- Needed: 900 a year, three to each crop-spraying drone.
- The member spaces two frame beams whose inner faces stand 270 mm apart, and supports the inner edges of decks or a latch.
- Datum: its middle, x along it, z up.
- Each beam brings two M4 screws into its end, at z ±12.
- Decks lie at z ±20, with M4 screws at x 0, ±50 and ±110. A latch post may use the one at x 0.
- Beside two of the three, a liquid tank's wall passes 10 mm from the member's centre plane. Rubber buffers, 15 mm across and 8.6 mm high, stick to the member's side at x ±80, z 0, and should be squeezed about 0.6 mm.
- One of the three also carries two pumps: 30 N in a 3 g landing.
- Wet with spray and fertiliser.

Screws come into this piece from the ends, from above and from below, while its side has to step back for the buffers. An I section does all of that, and at 900 lengths a year an extrusion die is worth having: after sawing, only holes remain.

The flanges are 10 mm wide and 12 mm deep. That leaves 3 mm of metal each side of an M4 end screw, and depth for 8.2 mm of thread from the decks. The end holes stop 15 mm in, well short of the nearest deck screw, which is 25 mm from the end.

The web is 4 mm thick, so its face lies 2 mm off centre. A buffer 8.6 mm high then reaches 10.6 mm and is squeezed 0.6 mm by the tank. Between the flanges 16 mm stays open for the 15 mm buffer. The load is small, so 6063-T6 is ample; it extrudes cleanly and is anodised against fertiliser.

The model, in FreeCAD:

```python
"""Cross member."""

import FreeCAD as App
import Part
from FreeCAD import Vector

DOWN, LEFT = Vector(0, 0, -1), Vector(-1, 0, 0)
SIDES = (-1, 1)
PITCH = {4: 0.7}
STUB = 40
BEAM_X = 150
BEAM_W = 30
BEAM_IN = BEAM_X - BEAM_W / 2
CROSS_W = 10
CROSS_FLANGE = 12
CROSS_WEB = 4
CROSS_SCREW_Z = 12
CROSS_DECK_XS = (-110, -50, 0, 50, 110)


def drills(bores):
    """What a list of holes takes away. Threads are plain; the tap drill runs on below them."""
    tools = []
    for at, along, d, depth, thread in bores:
        tools.append(Part.makeCylinder(d / 2, thread, at, along))
        tools.append(Part.makeCylinder((d - PITCH[d]) / 2, depth, at, along))
    return tools


def cross_bar():
    length = 2 * BEAM_IN
    web = Part.makeBox(length, CROSS_WEB, STUB, Vector(-BEAM_IN, -CROSS_WEB / 2, -STUB / 2))
    flanges = [
        Part.makeBox(length, CROSS_W, CROSS_FLANGE, Vector(-BEAM_IN, -CROSS_W / 2, z))
        for z in (-STUB / 2, STUB / 2 - CROSS_FLANGE)
    ]
    bar = web.multiFuse(flanges).removeSplitter()
    # the long edges, inside and outside corners alike
    return bar.makeFillet(1, [e for e in bar.Edges if abs(e.Length - length) < 0.01])


def flange_bores(stations):
    return [(Vector(x, 0, z * STUB / 2), DOWN * z, 4, 9.6, 8.2) for x in stations for z in SIDES]


CROSS_BORES = [
    (Vector(x * BEAM_IN, 0, z * CROSS_SCREW_Z), LEFT * x, 4, 15, 12) for x in SIDES for z in SIDES
] + flange_bores(CROSS_DECK_XS)

result = cross_bar().cut(drills(CROSS_BORES))
Part.show(result)
```
